The bent sheet shroud round a router's spindle is open at the top, and chips fall in. It needs a lid that rides up and down with it.

Datum: the shroud's outer front face, on its centre line.
- Seen from above, the shroud's front is flat to ±76 mm. Slanting sides then run to ±118 mm at 75 mm back, and go straight back from there. Its bends have an outer radius of 3 mm.
- A cable chain rises through the opening, on a mast 80 mm wide. The chain's front is 83 mm back.
- At the top of the stroke the lid passes a fixed hood, whose front face is 135 mm back.
- No load but chips and vibration.

300 a year, in the shroud's colour.

With no load to carry, a flat plate is enough: 1.5 mm DC01, laser-cut, with no bends. It is welded to the shroud's upper edge, which stiffens the open sheet against vibration, and both are powder-coated together.

Its outline follows the shroud's outside, with the same 3 mm corners, so the seam can be dressed flush. It is 236 mm wide.

The rear edge stops 131 mm back, which leaves 4 mm to the fixed hood when the slide is up. Reaching further would close the gap better, but the lid would hit the hood.

A notch 84 mm wide, open to the rear, lets the chain through. It leaves 2 mm either side of the mast and 3 mm ahead of the chain. Because it is open, the shroud with its lid comes off forwards while the chain stays connected.

The part in CadQuery (millimetres):

```python
"""Shroud top."""

import cadquery as cq

SHEET = 1.5
BRACKET_T = 3
FOLD = 2 * SHEET  # outer radius of a cover's bends
BLOCK_H = 30
PAD_T = 8
BEAM_Y = 1448
BASE_T = 40
BASE_BACK = BEAM_Y - PAD_T - BLOCK_H
BASE_Y = BASE_BACK - BASE_T
SLIDE_HALF = 116.5
SLIDE_T = 20
SLIDE_BACK = BASE_Y - BLOCK_H
SLIDE_Y = SLIDE_BACK - SLIDE_T
SHROUD_Y = 1193
SHROUD_FACE = 76
SHROUD_KNEE = 1268
MAST_HALF = 40
CHAIN_H = 36
CHAIN_END_T = 5
CHAIN_SEAT = CHAIN_H / 2 + CHAIN_END_T
ARCH_Y = SLIDE_Y - BRACKET_T - CHAIN_SEAT

SHROUD_HALF = SLIDE_HALF + SHEET

# depths behind the shroud's front face
knee = SHROUD_KNEE - SHROUD_Y
rear = SLIDE_Y + 4 - SHROUD_Y
notch = ARCH_Y - CHAIN_H / 2 - 3 - SHROUD_Y

half = [(SHROUD_FACE, 0), (SHROUD_HALF, knee), (SHROUD_HALF, rear), (MAST_HALF + 2, rear), (MAST_HALF + 2, notch)]

top = (
    cq.Workplane("XY")
    .polyline(half + [(-x, y) for x, y in half[::-1]])
    .close()
    .extrude(SHEET)
)
# front corners and knees
top = top.edges("|Z").filter(lambda e: e.Center().y < knee + 0.1).fillet(FOLD)
# inner corners of the notch
top = top.edges("|Z").filter(lambda e: abs(e.Center().y - notch) < 0.1).fillet(2)

result = top
```
